In a server, air blown over the motherboard tends to slip past the heat sinks and over the memory. A duct should force it through both.

Datum: board's top face, midway between the two processors (x across, y with the air, mm).
- Heat sink fins: x -138.5 to -77.4 and 60.5 to 121.6, y ±45, tops at z 70; they can carry the duct. Four 6 mm heat pipes, at y ±10 and ±30, bulge 21 mm beyond their right sides; between them the sides are free.
- Memory: 24 upright modules along the air, y -82 to 52, tops at z 33.7, in groups at x ±147 to ±194 and x ±52.
- Heat sink screws rise to z 32.
- Server sides x ±214.7; cover underside z 77.
- Cover pins, 3 mm, reach in to x ±212.8 at z 70.5, and slide from y -93 to -85.
- It must lift out without tools when the cover is off.
- Flame-retardant; 4,000 a year.

The duct lies loose on the fins, and the cover keeps it down, so it needs no fastener. It is one moulding in clear, flame-retardant polycarbonate, through which the modules can be seen.

A 2 mm plate, 427 x 223 mm, roofs processors and memory at z 70. From it hang dams, just ahead of and behind the fins, everywhere except across the fins themselves. They end at z 34.5, 0.8 mm above the memory, so air must go through the fins or down between the modules. Small baffles close the gaps between the outer modules and the server's sides, and beside the fins, ahead of the heat pipes.

On top, a rib across the full width ends 0.6 mm under the cover and shuts the way over the plate. Lugs 6 mm deep on both sides of each fin stack, with 0.5 mm play, locate the duct. Two notches in its edges let the cover's pins slide. All walls hang or stand square to the plate with 0.6 degrees of draft, so the mould opens straight.

The model, in CadQuery:

```python
"""Air duct. It lies on the heat sinks; its dams send the air through their fins and down between the memory modules.

Here y counts from the face of the server's front trays and z from the server's underside; the brief's datum lies at (0, 465, 98.5)."""

import cadquery as cq

HEIGHT = 176.5
T = 1.0
ROOF = HEIGHT - T
COVER_PINS_Y = (372, 668)
END_PLAY = 0.6
DRAFT = 0.6
STANDOFF_H = 5
FRONT_ROWS = 6
REAR_ROWS = 3
BAY_H = 28
DECK_Z = ROOF - (FRONT_ROWS - REAR_ROWS) * BAY_H
SLOT_Y = 783.5
PANEL_Y = SLOT_Y + 2 * T + 0.1
BOARD_Z = DECK_Z + STANDOFF_H
BOARD_T = 2
BOARD_Y = (342, PANEL_Y - 2.4)
BOARD_TOP = BOARD_Z + BOARD_T
CPUS = [(-99.5, 465), (99.5, 465)]
CPU_TOP = 8.5
DIMM_PITCH = 9.4
DIMM_Y = 450
DIMMS_X = [x + (i - (n - 1) / 2) * DIMM_PITCH for x, n in ((-170.5, 6), (0, 12), (170.5, 6)) for i in range(n)]
SINK_W = 78
SINK_T = 4.5
FIN_T, FIN_PITCH, FIN_COUNT, FIN_L, FIN_H = 0.3, 1.6, 39, 90, 57


def prism(start, end, *rects):
    """Extrudes rectangles (u0, u1, v0, v1) along z from start to end, narrowing by DRAFT."""
    profiles = cq.Workplane("XY", origin=(0, 0, start))
    for u0, u1, v0, v1 in rects:
        profiles = profiles.moveTo((u0 + u1) / 2, (v0 + v1) / 2).rect(abs(u1 - u0), abs(v1 - v0))
    return profiles.extrude(end - start, taper=DRAFT)


STACK_W = (FIN_COUNT - 1) * FIN_PITCH + FIN_T
DUCT_X, DUCT_Z, DUCT_T, DUCT_RIB_Y = 213.5, BOARD_TOP + CPU_TOP + SINK_T + FIN_H, 2, DIMM_Y

edges = [-DUCT_X] + [e for x, _ in CPUS for e in (x - SINK_W / 2 + 1.5, x - SINK_W / 2 + STACK_W - 1.5)] + [DUCT_X]
y = CPUS[0][1]

duct = (
    cq.Workplane("XY", origin=(0, 0, DUCT_Z))
    .moveTo(0, (BOARD_Y[0] + 565) / 2)
    .rect(2 * DUCT_X, 565 - BOARD_Y[0])
    .extrude(DUCT_T)
    .edges("|Z")
    .fillet(4)
)

# room for the cover's pins to slide
notches = (
    cq.Workplane("XY", origin=(0, 0, DUCT_Z - 1))
    .pushPoints([(s * DUCT_X, COVER_PINS_Y[0] + 4) for s in (-1, 1)])
    .rect(5, 20)
    .extrude(DUCT_T + 2)
)
duct = duct.cut(notches)

dams = [(a, b, y + s * (FIN_L / 2 + 0.4), y + s * (FIN_L / 2 + 2.4)) for a, b in zip(edges[::2], edges[1::2]) for s in (-1, 1)]
duct = duct.union(prism(DUCT_Z, BOARD_TOP + 34.5, *dams))

front, back = y - 41.3, y - 38.7  # baffles between the memory and the sides, and beside the fins
duct = duct.union(prism(DUCT_Z, BOARD_TOP + 2, *[(s * (DIMMS_X[-1] + 3.6), s * DUCT_X, front, back) for s in (-1, 1)]))
duct = duct.union(
    prism(DUCT_Z, DUCT_Z - FIN_H + 1, *[(x - SINK_W / 2 + STACK_W + 0.4, x + SINK_W / 2 + 5.5, front, back) for x, _ in CPUS])
)

# shuts the way under the cover, which keeps the duct down
duct = duct.union(
    prism(DUCT_Z + DUCT_T, ROOF - END_PLAY, (-DUCT_X, DUCT_X, DUCT_RIB_Y - DUCT_T / 2, DUCT_RIB_Y + DUCT_T / 2))
)

tabs_x = [x - SINK_W / 2 + u for x, _ in CPUS for u in (-1.3, STACK_W + 1.3)]
duct = duct.union(prism(DUCT_Z, DUCT_Z - 6, *[(x - 0.8, x + 0.8, y - 5, y + 5) for x in tabs_x]))

result = duct
```
